- Piston of a clutch master cylinder, in DOT 4.
- Datum: the stop washer's face, on which the piston rests; distances run towards the outlet.
- Bore 14 mm, floor at 54 mm. The stroke is 11 mm and the piston itself must end it on the floor.
- Two bought cups for a 14 mm bore and an 8 mm stem, each 4 mm long. The front one seals 3.7 mm from its heel.
- Ports from the tank: feed, 2.5 mm, at 21.5 mm; compensating, 0.7 mm, at 30.8 mm. The second must be open at rest and shut early in the stroke. The rear cup must never reach the first.
- On a fast return, fluid must get forwards past the front cup. A 0.3 mm shim, 13.6 mm across, lies behind that cup as a valve.
- A spring seat with a 6.1 mm hole goes on the front end.
- Pushrod: ball of 3 mm radius, centred at 2.5 mm, rocking 1.5°.
- Up to 1,235 N and 80 bar. 400 needed yearly.

The steps all lie on one axis, so the piston is turned from 6061-T6 bar and then anodised for a hard sliding surface. It is 43 mm long: 54 mm less the 11 mm stroke.

Two lands of 13.95 mm guide it. Between them an 8 mm waist, from 10.5 to 23 mm, keeps the feed port connected. The rear cup sits in a groove behind the waist and is stretched over a 12.5 mm collar with a tapered lead-in. At full stroke it stays 1.25 mm short of the feed port.

The front cup lies against the shim and the head, which ends at 25.5 mm. Its sealing edge is then at 29.5 mm and has shut the small port after 1.65 mm.

Four 1.8 mm holes through the head, on a 10.5 mm circle, let fluid forwards on the return. The shim covers them under pressure. The 6 mm nose takes the spring seat against a shoulder at 30 mm. At the rear a 7 mm socket leads the rod's ball into its bowl.

The part in OpenSCAD (millimetres):

```openscad
// Piston.

$fn = 96;
eps = 0.01;

BORE = 14;
BORE_END = 62;
STROKE = 11;
CLIP_X = 5.5;
CLIP_T = 1;
ROD_D = 6;
WASHER_T = 1.5;
PISTON_X = CLIP_X + CLIP_T + WASHER_T;
PISTON_D = BORE - 0.05;
PISTON_L = BORE_END - PISTON_X - STROKE;  // its nose ends the stroke
REAR_CUP_X = 4;
WAIST_X = 10.5;
HEAD_X = 23;
SHIM_X = 25.5;
SEAT_X = 30;
STEM_D = 8;
NOSE_D = 6;
PISTON_STEPS = [  // where each step ends, and its diameter; a land at each end of the waist guides it
    [REAR_CUP_X, 12.5],
    [8.5, STEM_D],
    [WAIST_X, PISTON_D],
    [HEAD_X, STEM_D],
    [SHIM_X, PISTON_D],
    [SEAT_X, STEM_D],
    [PISTON_L, NOSE_D],
];
LEAD_IN = 0.4;  // for the secondary cup
LEAD_IN_L = 1.1;
REFILLS = 4;  // holes through the head top up the chamber on the return; a jobber drill reaches them past the nose
REFILL_R = 5.25;
REFILL_D = 1.8;
SOCKET_D = 7;  // the rod's nose rocks in an open bowl of its own radius
SOCKET_DEPTH = 3;
BOWL_DEPTH = 5.5;

// [radius, z] points of a stepped shaft, from each step's end and diameter.
function stepped(steps) = [
    [0, 0],
    for (i = [0 : len(steps) - 1])
        let (start = i == 0 ? 0 : steps[i - 1][0], end = steps[i][0], r = steps[i][1] / 2)
            each [[r, start], [r, end]],
    [0, steps[len(steps) - 1][0]],
];

// A round hole's tool, up from the origin, with a drill's point of that angle.
module bore(d, depth, point) {
    tip = d / 2 / tan(point / 2);
    rotate_extrude()
        polygon([[0, -eps], [d / 2, -eps], [d / 2, depth], [0, depth + tip]]);
}

module body() {
    points = stepped(PISTON_STEPS);
    rear = points[1][0];
    rotate_extrude()
        polygon([
            [0, 0],
            [rear - LEAD_IN, 0],
            [rear, LEAD_IN_L],
            for (i = [2 : len(points) - 1]) points[i],
        ]);
}

module bowl() {
    translate([0, 0, BOWL_DEPTH - ROD_D / 2])
        sphere(d = ROD_D);
}

module refills() {
    for (i = [0 : REFILLS - 1])
        rotate(i * 360 / REFILLS)
            translate([REFILL_R, 0, HEAD_X - eps])
                cylinder(d = REFILL_D, h = SHIM_X - HEAD_X + 2 * eps);
}

difference() {
    body();
    bore(SOCKET_D, SOCKET_DEPTH, 118);
    bowl();
    refills();
}
```
